We need the moving contact of a 100 A, 400 V knife switch that is operated rarely and without load, indoors. It turns on a hinge at one end and swings sideways into a spring-loaded jaw at the other. Sizes count from the hinge axis.

- Hinge: an 8 mm sleeve between two contact leaves 3 mm apart and 20 mm wide.
- Jaw: two leaves, 20 mm wide, centred 84 mm along. They are spread to 3 mm when closed and have flared mouths. The contact must still enter when it arrives 2.5 mm off centre.
- Drive: a steel lug on each face, held by two 4 mm rivets 24 and 40 mm along, both 4 mm from the centreline on the side away from the jaw's floor.
- Current density: at most 3.5 A/mm².
- If the tip welds to the jaw, it holds back with 580 N while the lugs pull it open.
- 12,000 a year.

This is a flat copper bar that must carry 100 A, slip into a jaw and survive a pull against a weld. Copper ETP, half hard and 3 mm thick, fills the gap in both contacts. It is blanked, then tinned against oxide, since it may stand untouched for long periods.

At 20 mm wide, the tightest section for the current is at a rivet hole. With the bevels taken off, 45 mm² remain: 100 / 45 = 2.2 A/mm². A welded tip bends the bar at the farther rivet: 580 N x 44 mm / 146 mm³ = 175 MPa. Half-hard copper should bear that, but it has to be tested.

The bar reaches 95 mm from the hinge, 1 mm past the jaw's leaves, so their full width makes contact.

The entering edge is ground on both faces, 3 mm wide and 1 mm deep. That leaves an edge 1 mm thick, which can arrive 1 mm further off centre than a square one and still find the mouth.

The part in FreeCAD (millimetres):

```python
"""Blade."""

import math

import FreeCAD as App
import Part
from FreeCAD import Vector

BLADE_T, BLADE_W, BLADE_REACH, BLADE_CORNER = 3, 20, 95, 2
BEVEL_W, BEVEL_D = 3, 1  # on both faces of the entering edge
HINGE_SLEEVE = 8
LUG_RIVET, LUG_RIVETS = 4, (Vector(-22, 8, 0), Vector(-22, -8, 0))
BAR_AT = Vector(26, 32, 0)  # from the hinge, across and along the blade
PLAY, CLOSE = 0.2, 0.1


def blade_outline():
    r = BLADE_W / 2
    c = BLADE_CORNER
    m = c * (1 - math.sqrt(0.5))  # from the sharp corner to the middle of its arc
    top = BLADE_REACH
    edges = [
        Part.Arc(Vector(-r, 0, 0), Vector(0, -r, 0), Vector(r, 0, 0)),
        Part.LineSegment(Vector(r, 0, 0), Vector(r, top - c, 0)),
        Part.Arc(Vector(r, top - c, 0), Vector(r - m, top - m, 0), Vector(r - c, top, 0)),
        Part.LineSegment(Vector(r - c, top, 0), Vector(-r + c, top, 0)),
        Part.Arc(Vector(-r + c, top, 0), Vector(-r + m, top - m, 0), Vector(-r, top - c, 0)),
        Part.LineSegment(Vector(-r, top - c, 0), Vector(-r, 0, 0)),
    ]
    return Part.Face(Part.Wire([e.toShape() for e in edges]))


blade = blade_outline().extrude(Vector(0, 0, BLADE_T))
blade = blade.cut(Part.makeCylinder((HINGE_SLEEVE + PLAY) / 2, BLADE_T))
for p in LUG_RIVETS:
    blade = blade.cut(Part.makeCylinder((LUG_RIVET + CLOSE) / 2, BLADE_T, BAR_AT + p))

# each bevel's slope runs on past the edge, so the cut comes out clean
edge = -BLADE_W / 2
for face_z, inward in ((0, 1), (BLADE_T, -1)):
    profile = Part.makePolygon([
        Vector(edge + BEVEL_W, -BLADE_REACH, face_z),
        Vector(edge - BEVEL_W, -BLADE_REACH, face_z),
        Vector(edge - BEVEL_W, -BLADE_REACH, face_z + inward * 2 * BEVEL_D),
        Vector(edge + BEVEL_W, -BLADE_REACH, face_z),
    ])
    blade = blade.cut(Part.Face(profile).extrude(Vector(0, 2 * BLADE_REACH, 0)))

result = blade.removeSplitter()
Part.show(result)
```
